- Supports the rear right of a 3U box in a 19-inch rack and bolts to the back of the rear post.
- Datum: x from the rack's centre; distances forward from the back of the bolting ear; z from 8.1 below the unit boundary.
- Post: 2 mm flange, edge x 225; M5 holes x 232.55, z 14.45, 46.2, 58.9, 90.65.
- Box side: x 222.25.
- Inside: a slotted strip, outer face x 225.7, lip underside z 91.5. M5 screws clamp it in rows z 21, 41, 61, 81; at the longest setting it ends 332.5 forward.
- Above: a sliding front ledge, underside z 7. Its rail's lip, z 93.5 to 95, must stop against this piece on closing.
- Behind: a cable angle, its flat leg's top z 4.5, bend within 2 mm of the ear's back.
- Cross brace: M4 screw, x 189.
- Room forward at the shortest setting: 416.5, to the front post; for the ledge 379, to the front cross brace, z 2 to 7.
- Load: 476 N, 113 N·m at the joint.
- Dry; black; 3,000 yearly.

The strip puts this web's inner face at x 225.9, already outside the post's edge at 225. So the last part of the web is joggled inward by 3.4 mm at 30°. Its outer face there is at x 224 and it passes the post, while its inner face at 222.5 still clears the box.

Material is 1.5 mm DC01. At 400 mm long it overlaps the strip by 67.5 mm at the longest setting. The ledge's top is at z 6.5, under the sliding ledge, and the lip's top at z 91, under the strip's lip. Both keep 0.5 mm of play.

From 20 mm ahead of the ear's back the web rises to z 96.6 and catches the front rail's lip. The ledge is cut free of the joggle but runs on beside it, inside x 210, ending 2 mm short to clear the cable angle's bend.

Holes and countersinks are punched on the turret, then the piece is bent on the brake and powder coated.

CAD program (FreeCAD, mm):

```python
"""Rear rail right.

x = 0 is the web's inner face, 225.9 from the rack's centre; y runs rearward from the free end
to the ear's back at y = 400; z is as in the brief.
"""

from math import radians, sin, tan

import FreeCAD as App
import Part
from FreeCAD import Vector

T = 1.5
R = T  # inside bend radius
BEND = R + T
RELIEF = 2  # slit at the end of a bend
CORNER = 3
PLAY = 0.5  # between nested lips and ledges, for two bends' tolerance and two coats of powder
WEB_PLAY = 0.2  # between the bare webs, for two coats of powder
DEPTH_MIN = 420
BRACE_HEIGHT = 5
FRONT_X = 445 / 2  # inner faces; a 17.5 inch chassis goes in, and the webs pass between posts 450 apart
MIDDLE_X = FRONT_X + T + WEB_PLAY
REAR_X = MIDDLE_X + T + WEB_PLAY
RAIL_LENGTH = 400
RAIL_HEIGHT = 88
REAR_FOOT = BRACE_HEIGHT  # underside of the ledge
FRONT_FOOT = REAR_FOOT + T + PLAY
FRONT_TOP = FRONT_FOOT + RAIL_HEIGHT
MIDDLE_TOP = FRONT_TOP - T - PLAY
REAR_TOP = MIDDLE_TOP - T - PLAY
LIP = 8
LEDGE_X = 180  # free edge of the ledges
U = 44.45
PANEL_WIDTH = 482.6
PANEL_GAP = 0.4  # from a panel's edge to the boundary of its units
RACK_HOLE_X = 465.1 / 2
EAR_BOTTOM = FRONT_FOOT + T  # level with the top of the front ledges, so that the equipment stands on the rack's grid
BOUNDARY = EAR_BOTTOM - PANEL_GAP  # lower boundary of the three units
REAR_EAR_TOP = BOUNDARY + 2 * U - PANEL_GAP
EAR_SLOT = (8, 6.5)  # two thicknesses clear of the bend
REAR_SLOT_Z = [BOUNDARY + z + U * i for i in range(2) for z in (6.35, 38.1)]
CLUSTERS = 6
CLUSTER_PITCH = 60
CLUSTER_WIDTH = 24
ROW_PITCH = 20
ROW_Z = [FRONT_FOOT + 14 + ROW_PITCH * i for i in range(4)]
CLUSTER_Z = [z + ROW_PITCH / 2 for z in ROW_Z[::2]]
FRONT_CLUSTER_Y = [57 + CLUSTER_PITCH * i for i in range(CLUSTERS)]
REAR_CLUSTER_Y = [y + RAIL_LENGTH - DEPTH_MIN for y in FRONT_CLUSTER_Y]  # in line with the front ones when closed
LARGE_HOLE = 17
WEB_HOLE = 7
WEB_SINK = 9.2
LEDGE_HOLE_X = 189
LEDGE_HOLE_Y = [30 + 45 * i for i in range(9)]
LEDGE_HOLE = 5.3
LEDGE_SINK = 7.5
NOSE = 22  # bare web ahead of lip and ledge
JOGGLE = REAR_X - FRONT_X
JOGGLE_ANGLE = 30
TAIL_Y = 2 * RAIL_LENGTH - DEPTH_MIN  # the web rises to the ear's height here and stops the other two lips
JOGGLE_Y = TAIL_Y + T
JOGGLE_END = JOGGLE_Y + (2 * R + T) * tan(radians(JOGGLE_ANGLE / 2)) + JOGGLE / tan(radians(JOGGLE_ANGLE))
FLANGE_END = TAIL_Y - RELIEF
LEDGE_NOTCH_X = 210  # the ledge runs on beside the joggle, inside this line
REAR_LEDGE_END = RAIL_LENGTH - RELIEF  # clear of the cable plate's bend
REAR_RELIEFS = [(y - RELIEF / 2, z) for y in (NOSE, TAIL_Y) for z in (REAR_FOOT + BEND, REAR_TOP - BEND)]
SIDES = (-1, 1)


def prism(corners, extrusion):
    """Extruded polygon; each corner is a point and its radius, 0 for a sharp one."""
    points = [point for point, radius in corners]
    arcs = []
    for before, (corner, radius), after in zip(points[-1:] + points[:-1], corners, points[1:] + points[:1]):
        a = (before - corner).normalize()
        b = (after - corner).normalize()
        half = a.getAngle(b) / 2
        setback = radius / tan(half)
        middle = corner + (a + b).normalize() * (radius / sin(half) - radius)
        arcs.append((radius, corner + a * setback, middle, corner + b * setback))
    edges = []
    for (radius, start, middle, end), following in zip(arcs, arcs[1:] + arcs[:1]):
        if radius:
            edges.append(Part.Arc(start, middle, end).toShape())
        edges.append(Part.LineSegment(end, following[1]).toShape())
    return Part.Face(Part.Wire(edges)).extrude(extrusion)


def slot(centre, length, width, along, extrusion):
    """Slot with round ends; length is overall, along is a unit vector."""
    tip = along * (length / 2)
    end = along * ((length - width) / 2)
    side = along.cross(extrusion).normalize() * (width / 2)
    a, b = centre + end + side, centre + end - side
    c, d = centre - end - side, centre - end + side
    wire = Part.Wire([
        Part.Arc(a, centre + tip, b).toShape(),
        Part.LineSegment(b, c).toShape(),
        Part.Arc(c, centre - tip, d).toShape(),
        Part.LineSegment(d, a).toShape(),
    ])
    return Part.Face(wire).extrude(extrusion)


def countersunk(diameter, sink, point, direction):
    """Hole through the sheet with a 90 degree countersink at the point."""
    depth = (sink - diameter) / 2
    cone = Part.makeCone(sink / 2, diameter / 2, depth, point, direction)
    return cone.fuse(Part.makeCylinder(diameter / 2, T - depth, point + direction * depth, direction))


def small_holes(cluster_y):
    return [(y + side * CLUSTER_WIDTH / 2, z) for y in cluster_y for side in SIDES for z in ROW_Z]


def pierce_rail(rail, web_x, foot, cluster_y, reliefs):
    """Clusters, ledge holes and bend reliefs (y, z of the bend's start) of an end rail."""
    outward = Vector(1, 0, 0)
    down = Vector(0, 0, -1)
    large = [
        Part.makeCylinder(LARGE_HOLE / 2, T, Vector(0, y, z), outward)
        for y in cluster_y for z in CLUSTER_Z
    ]
    slits = [slot(Vector(0, y, z), 2 * T, RELIEF, Vector(0, 0, 1), outward * T) for y, z in reliefs]
    small = [countersunk(WEB_HOLE, WEB_SINK, Vector(0, y, z), outward) for y, z in small_holes(cluster_y)]
    ledge = [
        countersunk(LEDGE_HOLE, LEDGE_SINK, Vector(LEDGE_HOLE_X - web_x, y, foot + T), down)
        for y in LEDGE_HOLE_Y
    ]
    return rail.cut(large).cut(slits).cut(small).cut(ledge).removeSplitter()


web = prism([
    (Vector(0, 0, REAR_FOOT), CORNER),  # the nose reaches down to the foot
    (Vector(0, NOSE - RELIEF, REAR_FOOT), 0),
    (Vector(0, NOSE - RELIEF, REAR_FOOT + BEND), 0),
    (Vector(0, TAIL_Y, REAR_FOOT + BEND), 0),
    (Vector(0, TAIL_Y, REAR_TOP - BEND), 0),
    (Vector(0, 0, REAR_TOP - BEND), CORNER),
], Vector(T, 0, 0))

# web with inward ledge and outward lip; the lip's corner that a hand can meet is rounded
flanges = prism([
    (Vector(LEDGE_X - REAR_X, NOSE, REAR_FOOT), 0),
    (Vector(T, NOSE, REAR_FOOT), BEND),
    (Vector(T, NOSE, REAR_TOP - T), R),
    (Vector(LIP, NOSE, REAR_TOP - T), 0),
    (Vector(LIP, NOSE, REAR_TOP), 0),
    (Vector(0, NOSE, REAR_TOP), BEND),
    (Vector(0, NOSE, REAR_FOOT + T), R),
    (Vector(LEDGE_X - REAR_X, NOSE, REAR_FOOT + T), 0),
], Vector(0, FLANGE_END - NOSE, 0))
flanges = flanges.makeFillet(CORNER, [
    e for e in flanges.Edges
    if abs(e.Length - T) < 1e-4 and e.CenterOfMass.x > LIP - 0.01 and e.CenterOfMass.y < NOSE + 0.01
])

ledge_end = Part.makeBox(
    LEDGE_NOTCH_X - LEDGE_X, REAR_LEDGE_END - FLANGE_END, T,
    Vector(LEDGE_X - REAR_X, FLANGE_END, REAR_FOOT),
)

# joggle and ear
ear_x = PANEL_WIDTH / 2 - REAR_X
setback = tan(radians(JOGGLE_ANGLE / 2))  # from a bend's start to its corner, per radius
tail = prism([
    (Vector(T, TAIL_Y, EAR_BOTTOM), 0),
    (Vector(T, JOGGLE_Y + BEND * setback, EAR_BOTTOM), BEND),
    (Vector(T - JOGGLE, JOGGLE_END - R * setback, EAR_BOTTOM), R),
    (Vector(T - JOGGLE, RAIL_LENGTH - T, EAR_BOTTOM), R),
    (Vector(ear_x, RAIL_LENGTH - T, EAR_BOTTOM), 0),
    (Vector(ear_x, RAIL_LENGTH, EAR_BOTTOM), 0),
    (Vector(-JOGGLE, RAIL_LENGTH, EAR_BOTTOM), BEND),
    (Vector(-JOGGLE, JOGGLE_END - BEND * setback, EAR_BOTTOM), BEND),
    (Vector(0, JOGGLE_Y + R * setback, EAR_BOTTOM), R),
    (Vector(0, TAIL_Y, EAR_BOTTOM), 0),
], Vector(0, 0, REAR_EAR_TOP - EAR_BOTTOM))
tail = tail.makeFillet(CORNER, [
    e for e in tail.Edges if abs(e.Length - T) < 1e-4 and e.CenterOfMass.x > ear_x - 0.01
])

rail = web.multiFuse([flanges, ledge_end, tail]).removeSplitter()
rail = rail.makeFillet(CORNER, [
    e for e in rail.Edges if abs(e.Length - T) < 1e-4 and e.CenterOfMass.x < LEDGE_X - REAR_X + 0.01
])
rail = rail.cut([
    slot(Vector(RACK_HOLE_X - REAR_X, RAIL_LENGTH, z), *EAR_SLOT, Vector(1, 0, 0), Vector(0, -T, 0))
    for z in REAR_SLOT_Z
])

result = pierce_rail(rail, REAR_X, REAR_FOOT, REAR_CLUSTER_Y, REAR_RELIEFS)
Part.show(result)
```
